This piece closes the fixed end of a vacuum switch and locates three parts that are brazed to it. From its outer face as datum, a copper stem with a 25.9 mm neck passes through, its 31 mm collar resting on that face; a copper cup, 101.9 mm in bore with a 109 mm flange and a 1.6 mm outside bend radius, sits 1.6 mm up; and a screen of 88.4 mm bore with a 100 mm foot and a 2.9 mm outside bend radius sits 3.2 mm up. Air presses inward at 0.1 MPa, 1,200 A at 60 Hz runs through the stem, brazing reaches 870 °C, and the housing allows 125 mm diameter; 5,000 a year.

The plate is a wall and a locating fixture in one. Stainless 304L is practically non-magnetic, so the alternating current through its centre heats it little, and it stays stiff after brazing. Turning cuts all the seats on one axis.

It is 5 mm thick. For a plain disc held at 51 mm radius, air pressure gives about 1.24 × 0.101 × 51² / 5² = 13 MPa, and even double that at the hole is low.

The 26 mm bore leaves 0.1 mm on the stem for filler. A 1.6 mm rim, 111 mm across with a rounded outer edge, carries the cup's flange. A 1.6 mm cove leads up to a 101.8 mm shoulder, so the cup's bend nests and centres there. An 88.3 mm boss rises 1.8 mm above the shoulder and centres the screen loosely: it ends within the screen's 2.9 mm bend, where the play is 0.27 mm a side. That is little beside the 4 mm between the screen and the ceramic around it, and the foot stays on the shoulder. So the plate itself centres all three parts.

The model, in build123d:

```python
"""Fixed end plate."""

from build123d import *

BRAZE_GAP = 0.1  # on the diameter, off the shaft
RIM_D, RIM_T, RIM_ROUND, RIM_EDGE = 111, 1.6, 1.2, 0.3
CUP_D = 103.5
CUP_T, CUP_BEND = 0.8, 1.2  # soft copper grows with the plate in the furnace, and yields as it cools
CUP_BORE, COVE = CUP_D - 2 * CUP_T, CUP_BEND + CUP_T / 2
FIXED_PLATE_T = 5
SHOULDER_H = RIM_T + COVE
NECK_D = 26
SHIELD_T = 0.8
END_SHIELD_D = 90
BOSS_D = END_SHIELD_D - 2 * SHIELD_T - BRAZE_GAP
thickness = FIXED_PLATE_T
bore = NECK_D

with BuildPart() as plate:
    with BuildSketch(Plane.XZ):
        with BuildLine():
            rim, cup, boss = RIM_D / 2, (CUP_BORE - BRAZE_GAP) / 2, BOSS_D / 2
            FilletPolyline((0, 0), (rim, 0), (rim, RIM_T), (cup + COVE, RIM_T), radius=[RIM_ROUND, RIM_EDGE])
            RadiusArc((cup + COVE, RIM_T), (cup, SHOULDER_H), COVE)
            Polyline((cup, SHOULDER_H), (boss, SHOULDER_H), (boss, thickness), (0, thickness), (0, 0))
        make_face()
    revolve(axis=Axis.Z)
    Hole(bore / 2)

result = plate.part
```
